Fixed body of a small motor. Datum: centre of the mounting face, z up, mm.

- Metal host: four M3 screws, 25 circle, first at 45°, entering 4.
- Two bearings, 13 outside, 4 wide, undersides at z 10.5 and 35.5.
- Stator core: bore 16.05, z 11 to 35.5; key pin 2 × 6, radius 8.35, −45°, from z 30.
- Ring board 41/18.3, underside z 6.5. Solder joints below it at radius 17.5, around −59°, 61°, 181°.
- Three 1.6 leads, z 4, leaving along +x in a rubber grommet, 9 wide when squeezed, that arrives from above.
- Sensor board, top at z 3.8: 17.4 disc, 10.4-wide tongue to y 23.3, 6.5-wide arms. M2 screws at (−2, 19.5), (−11.5, 0), (0, −11.5). Its 2 mm cable leaves through the rim along +y, at x 2.6, z 2.
- 9.3-wide hexagon spins below the lower bearing; 48 mm rotor above z 10.7.

Loads: 0.5 N m, 98 N upward, 7 W of heat. Indoors. 1,500 yearly.

Heat and bearing alignment both want one piece, so rim, floor and tube are turned from 6061-T6 bar, then milled from each side and anodised. At this volume a casting die is hard to justify, and the seats would need boring anyway.

The tube is 16 mm outside. Its 13.02 mm seats leave room for retaining compound, and an 11 mm land between them stops both bearings and takes the 98 N. An 18 mm hub stops the core at z 11 and centres the ring board. A shallow round groove takes the pin's inner side.

The floor lies at 6.5 mm. Pockets down to 4.7 mm clear the solder joints, and a well down to 2 mm holds the leads. The rim notch is open at the top, so the grommet drops in. Below, the sensor bay follows its board with 0.3 mm of play and leaves 2.7 mm of floor for the M2 threads. The host's M3 threads are blind, 4.4 mm deep, which keeps screws away from the winding.

The part in OpenSCAD (millimetres):

```openscad
// Base.

$fn = 96;

BODY_D = 48;
BASE_H = 10;
CHAMFER = 0.3;
LEAD_IN = 0.5;
BODY_R = BODY_D / 2;
MOUNT_PCD = 25;
MOUNT_COUNT = 4;
MOUNT_THREAD = 3;
M3_DRILL_D = 2.5;
MOUNT_SINK_D = 3.3;
BASE_MOUNT_ANGLE = 45;
BASE_THREAD_DEPTH = 4.4;  // blind, so that no screw can reach the winding
BASE_DRILL_DEPTH = 5.2;
CORE_Z = 11;
CORE_ANGLE = -45;  // of the first tooth, from the lead exit
BEARING_D = 13;
BEARING_W = 4;
RING_BOND = 0.02;  // play for retaining compound round the outer rings, on the diameter
LOWER_BEARING_Z = 10.5;
BEARING_SPAN = 25;
UPPER_BEARING_Z = LOWER_BEARING_Z + BEARING_SPAN;
TUBE_TOP_Z = UPPER_BEARING_Z + BEARING_W;
FLOOR_Z = 6.5;
RIM_BORE = 42;
HUB_D = 18;
TUBE_D = 16;
TUBE_BORE = 11;
SEAT_D = BEARING_D + RING_BOND;
ENTRY_D = 13.6;
PIN_D = 2;
PIN_R = 8.35;
PIN_Z = 30;
WELL_X = 17.25;
WELL_W = 8.5;
WELL_L = 19.5;
WELL_Z = 2;
NOTCH_W = 9;
POCKET_X = 17.5;
POCKET_W = 6.5;
POCKET_L = 11;
POCKET_Z = 4.7;
POCKET_ANGLE = -14;  // counts from a phase's first tooth
BOARD_T = 0.8;
PHASES = [-1, 0, 1];
SENSOR_BOARD_Z = 3;
BAY_Z = SENSOR_BOARD_Z + BOARD_T;
BAY_PLAY = 0.3;
SENSOR_D = 17.4;
SENSOR_ARM_W = 6.5;
SENSOR_TONGUE_W = 10.4;
SENSOR_SCREW_R = 11.5;
SENSOR_ARM_ANGLES = [180, 270];
CLAMP_SCREW = [-2, 19.5];
SENSOR_THREAD = 2;
eps = 0.01;

function polar_point(radius, angle) = [radius * cos(angle), radius * sin(angle)];

// A slot along y, measured over its round ends.
module slot(length, width) {
    hull()
        for (side = [-1, 1])
            translate([0, side * (length - width) / 2])
                circle(d = width);
}

// A disc with a tongue along +y for socket and cable, and an arm to each screw beside it.
module sensor_outline(play, tongue) {
    circle(SENSOR_D / 2 + play);
    translate([-SENSOR_TONGUE_W / 2 - play, 0])
        square([SENSOR_TONGUE_W + 2 * play, tongue]);
    for (angle = SENSOR_ARM_ANGLES)
        hull() {
            circle(d = SENSOR_ARM_W + 2 * play);
            translate(polar_point(SENSOR_SCREW_R, angle))
                circle(d = SENSOR_ARM_W + 2 * play);
        }
}

SENSOR_SCREWS = concat([CLAMP_SCREW], [for (angle = SENSOR_ARM_ANGLES) polar_point(SENSOR_SCREW_R, angle)]);

rim = RIM_BORE / 2;
hub = HUB_D / 2;
tube = TUBE_D / 2;
seat = SEAT_D / 2;
land = TUBE_BORE / 2;

module turned_body() {
    rotate_extrude($fn = 192)
        polygon([
            [ENTRY_D / 2, 0], [BODY_R - CHAMFER, 0], [BODY_R, CHAMFER],
            [BODY_R, BASE_H - CHAMFER], [BODY_R - CHAMFER, BASE_H],
            [rim, BASE_H], [rim, FLOOR_Z], [hub, FLOOR_Z],
            [hub, CORE_Z - CHAMFER], [hub - CHAMFER, CORE_Z], [tube, CORE_Z],
            [tube, TUBE_TOP_Z - LEAD_IN], [tube - LEAD_IN, TUBE_TOP_Z],
            [seat + CHAMFER, TUBE_TOP_Z], [seat, TUBE_TOP_Z - CHAMFER],
            [seat, UPPER_BEARING_Z], [land, UPPER_BEARING_Z],
            [land, LOWER_BEARING_Z + BEARING_W], [seat, LOWER_BEARING_Z + BEARING_W],
            [seat, LOWER_BEARING_Z], [ENTRY_D / 2, LOWER_BEARING_Z - LEAD_IN]
        ]);
}

module mount_hole() {
    sink = MOUNT_SINK_D / 2 + eps;
    translate([0, 0, -eps]) {
        cylinder(h = sink, r1 = sink, r2 = 0);
        cylinder(h = BASE_THREAD_DEPTH + eps, d = MOUNT_THREAD);
        cylinder(h = BASE_DRILL_DEPTH + eps, d = M3_DRILL_D);
    }
}

difference() {
    turned_body();

    // Sensor bay, out to the rim for the cable
    translate([0, 0, -eps])
        linear_extrude(BAY_Z + eps)
            sensor_outline(BAY_PLAY, BODY_R + eps);

    // Well for the phase leads
    translate([WELL_X, 0, WELL_Z])
        linear_extrude(BASE_H) {
            slot(WELL_L, WELL_W);
            // Notch through the rim, open at the top: leads and grommet come down into it with the stator
            translate([0, -NOTCH_W / 2])
                square([BODY_R, NOTCH_W]);
        }

    // Pockets under the joints of the winding's ends
    for (i = [0 : len(PHASES) - 1])
        rotate(CORE_ANGLE + POCKET_ANGLE + i * 360 / len(PHASES))
            translate([POCKET_X, 0, POCKET_Z])
                linear_extrude(BASE_H)
                    slot(POCKET_L, POCKET_W);

    // Groove for the core pin
    rotate(CORE_ANGLE)
        translate([PIN_R, 0, PIN_Z])
            cylinder(h = TUBE_TOP_Z, d = PIN_D);

    for (i = [0 : MOUNT_COUNT - 1])
        rotate(BASE_MOUNT_ANGLE + i * 360 / MOUNT_COUNT)
            translate([MOUNT_PCD / 2, 0, 0])
                mount_hole();

    for (screw = SENSOR_SCREWS)
        translate([screw[0], screw[1], -eps])
            cylinder(h = BASE_H + 2 * eps, d = SENSOR_THREAD);
}
```
